- Hangs a magnetic lifter on a crane hook.
- Datum: the axis of the cross pin, and the middle of the lifter's body.
- Cross pin: 23.8 across; its head and washer stand 64 from the middle.
- Body: two side pockets with floors 38.8 from the middle, each 90 wide with a round bottom of radius 45 centred 7.5 above the pin. The top of the body is 31.5 above the pin.
- Hook: needs an opening 70 wide and 85 high above the body. Its seat may be at most 162 above the pin.
- It must swing 50° each way before it meets the pockets.
- Load: 10.3 kN. Twice that must leave no permanent set, and three times must not part it.
- Knocks, damp and scale.
- Yearly need: 2,000.

Bending at the crown governs. The legs stand 51.5 from the middle and each pulls 5,150 N, so the moment is at most 265 N m. In a 22 mm section that is 254 MPa, and 508 at twice the load. An 18 mm section with the same opening would reach about 890 MPa, too much for steel tempered to 32 HRC.

The bow is drop forged flat in 42CrMo4, which gives bow and eyes in one piece with the grain running round the bend. Only the eyes are machined: faced to 24 wide and drilled in line to 24.5, loose on the pin so that hardening distortion does no harm. They clear the pocket floors by 0.7.

The opening is 81 wide and 100 high, with the seat 131.5 above the pin. The 22 legs swing about 60° each way in the pockets. The shackle is zinc plated and baked.

The model, in OpenSCAD:

```openscad
// Shackle.

$fn = 128;
eps = 0.01;

LEAD_IN = 0.5;
BOW_D = 22;  // 81 wide and 100 high for the crane hook
BOW_R = 51.5;
LEG_LENGTH = 91;
EYE_D = 48;
EYE_WIDTH = 24;
EYE_BLEND = 6;
EYE_HOLE = 24.5;

function arc(center, r, from, to, steps) =
    [for (i = [0 : steps])
        let (a = from + (to - from) * i / steps)
        center + r * [cos(a), sin(a)]];

// A leg with a ball at its end, blended at the neck.
module leg() {
    blend_x = BOW_D / 2 + EYE_BLEND;
    blend_z = sqrt(pow(EYE_D / 2 + EYE_BLEND, 2) - pow(blend_x, 2));
    neck_angle = atan2(blend_z, blend_x);

    rotate_extrude()
        polygon(concat(
            arc([0, 0], EYE_D / 2, -90, neck_angle, 52),
            arc([blend_x, blend_z], EYE_BLEND, 180 + neck_angle, 180, 16),
            [[BOW_D / 2, LEG_LENGTH + eps], [0, LEG_LENGTH + eps]]
        ));
}

// The hole for the cross pin along x, with a lead-in on the outer face.
module eye_hole() {
    rotate([0, 90, 0]) {
        cylinder(d = EYE_HOLE, h = EYE_WIDTH + 2, center = true);
        translate([0, 0, EYE_WIDTH / 2 - LEAD_IN])
            cylinder(r1 = EYE_HOLE / 2, r2 = EYE_HOLE / 2 + LEAD_IN + eps, h = LEAD_IN + eps);
    }
}

// The leg with its ball cut flat on both sides and bored.
module eye_leg() {
    difference() {
        intersection() {
            leg();
            cube([EYE_WIDTH, 2 * EYE_D, 3 * LEG_LENGTH], center = true);
        }
        eye_hole();
    }
}

// The bow with an eye at the end of each leg; the cross pin's axis is x.
module shackle() {
    translate([0, 0, LEG_LENGTH])
        rotate([90, 0, 0])
            rotate_extrude(angle = 180)
                translate([BOW_R, 0])
                    circle(d = BOW_D);
    for (side = [0, 1])
        mirror([side, 0, 0])
            translate([BOW_R, 0, 0])
                eye_leg();
}

shackle();
```
